Needed: the tie that pulls a wafer clamp's lower leaf up against its lever, 2,000 a year. Heights are measured from the pivot, which lies in the plane of the lever's top.

- The lever has a seat sloping at 60°, 9.3 mm wide at its top and narrowing to a 6.9 mm neck 3 mm below the pivot. It rocks on the post by 7°.
- The leaf has a tapped M6 boss, its top 12.5 mm below the pivot. A set screw jams against the post's end, 24.5 mm below.
- The post's depth sets the grip. It is adjusted by fingers, from above, in steps of about 0.1 mm.
- A firm press pulls with 90 N, while the lever drags sideways at the pivot with 32 N.
- Surroundings: 120 °C wafers, water and isopropanol. Metal and grease are forbidden.

A ball on the 60° seat lets the lever rock without a hinge pin. So the head's underside is a 9 mm hemisphere centred on the pivot, touching the seat on a 7.8 mm circle.

Turning suits it: ball, shank and thread come out concentric, and no parting line crosses the rubbing face. The material is PEEK, which needs no grease and stands the heat.

The shank is 6 mm for the M6 thread and runs 24.5 mm down to the set screw, with a 0.6 mm chamfer to start it. The sideways drag governs: 32 × 12.5 = 400 N mm on the 4.8 mm thread core is 37 MPa, and the pull adds 5. That stays below the 57 MPa allowed.

Above the ball the head is a plain cylinder, 3.5 mm high with a rounded rim, for the fingers to turn. One twelfth of a turn moves it 0.08 mm.

The part in build123d (millimetres):

```python
"""Post."""

from build123d import *

RIM_R = 0.8
TIP_CHAMFER = 0.6
POST_HEAD_D, POST_HEAD_H = 9, 3.5
POST_D = 6
POST_L = 24.5
UP, DOWN = ((Align.CENTER, Align.CENTER, end) for end in (Align.MIN, Align.MAX))


def rim(part, way):
    """The edges round the faces that look up (1) or down (-1)."""
    found = [e for f in part.faces() if f.normal_at().Z * way > 0.9 for e in f.edges()]
    return ShapeList(e for e in found if found.count(e) == 1)


with BuildPart() as post:
    Cylinder(POST_HEAD_D / 2, POST_HEAD_H, align=UP)
    fillet(rim(post, 1), RIM_R)
    Sphere(POST_HEAD_D / 2, arc_size2=0, align=DOWN)
    Cylinder(POST_D / 2, POST_L, align=DOWN)
    chamfer(post.edges().group_by(Axis.Z)[0], TIP_CHAMFER)

result = post.part
```
